To find the zero of a robot's base axis, a sprung feeler on the turning column drops into a notch that this bracket holds still. Heights are from the floor face and radii from the turning axis: the feeler, 3 mm thick and pointed, comes straight down at 378 mm radius from a rest height of 437 mm with 5 mm of stroke, and the bracket sits on the outside of a sheet drum of 290 mm radius, which has holes for M8 screws from within at heights of 334, 380 and 426 mm. A stop pin on the column sweeps past between 305 and 345 mm radius with its end at 438 mm; the only load is the light push of a probe on the feeler, which a spring otherwise holds back, the air is dusty and wet, and the yearly need is 400.

The load is tiny, but the notch must not shift, so I want one stiff piece without a weld. A 20 mm steel plate, laser-cut to a bracket shape and stood on edge, gives that.

Its back is a 25 mm strip up the drum, deep enough for three blind M8 threads 17 mm long. From there a sloping edge runs out to 388 mm radius, so the arm is deepest at its root.

The notch is a 90° groove 1.5 mm deep, cut radially, so that it fixes the angle and forgives small errors in radius. It lies on a land at 435 mm, 2 mm under the resting feeler. Under most of the stop pin's path the top edge drops to 432 mm, which leaves 6 mm; at the back strip 3 mm remain.

The bracket is painted against rust. The notch stays bare, because paint would change the zero. Bare steel rusts in this wet air, though, and rust would change the zero too. So I have the notch masked while the bracket is painted, and greased as soon as the mask is off. It is wiped clean of grease and dust before each search for the zero, and greased again after it. The resting feeler leaves no room for a cloth, so both are done with the column turned aside and the drives off.

The part in CadQuery (millimetres):

```python
"""Notch bracket."""

import math
import cadquery as cq

PITCH = {3: 0.5, 4: 0.7, 5: 0.8, 6: 1, 8: 1.25, 10: 1.5, 12: 1.75, 14: 1.5, 16: 2, 18: 1.5, 20: 2.5, 32: 1.5}
VEE = 1.5

DRUM_R = 287
DRUM_T = 3
A1_GAUGE = (300, -230)

POINT = math.tan(math.radians(20))  # a 140 degree drill


def tap_drill(m, depth):
    return round(m - PITCH[m], 2), depth + 2 * PITCH[m]


A1_NOTCH_R, A1_NOTCH_TOP, A1_NOTCH_T = math.hypot(*A1_GAUGE), 435, 20
A1_NOTCH_SCREWS = [(z, 8) for z in (426, 380, 334)]


def notch_bracket_blank():
    """Lies flat, with the radius along x and the height along y; the notch runs across a raised land."""
    back, low, top = DRUM_R + DRUM_T, A1_NOTCH_SCREWS[-1][0] - 12, A1_NOTCH_TOP
    return (
        cq.Workplane("XY")
        .polyline([
            (back, low), (back + 25, low), (back + 25, top - 60), (A1_NOTCH_R + 10, top - 14),
            (A1_NOTCH_R + 10, top), (A1_NOTCH_R - 10, top), (A1_NOTCH_R - 13, top - 3),
            (back + 30, top - 3), (back + 27, top), (back, top),
        ])
        .close()
        .extrude(A1_NOTCH_T)
    )


def thread(z, m, deep):
    core, drilled = tap_drill(m, deep)
    return (
        cq.Workplane("XY", origin=(DRUM_R + DRUM_T, z, A1_NOTCH_T / 2))
        .polyline([
            (0, 0), (0, m / 2), (deep, m / 2), (deep, core / 2),
            (drilled, core / 2), (drilled + POINT * core / 2, 0),
        ])
        .close()
        .revolve(360, (0, 0), (1, 0))
    )


bracket = notch_bracket_blank()
for z, m in A1_NOTCH_SCREWS:
    bracket = bracket.cut(thread(z, m, 17))

# masked from the paint, and kept greased
notch = (
    cq.Workplane("YZ", origin=(A1_NOTCH_R - 16, A1_NOTCH_TOP, A1_NOTCH_T / 2))
    .polyline([(-VEE, 0), (VEE, 2 * VEE), (VEE, -2 * VEE)])
    .close()
    .extrude(32)
)

result = bracket.cut(notch)
```
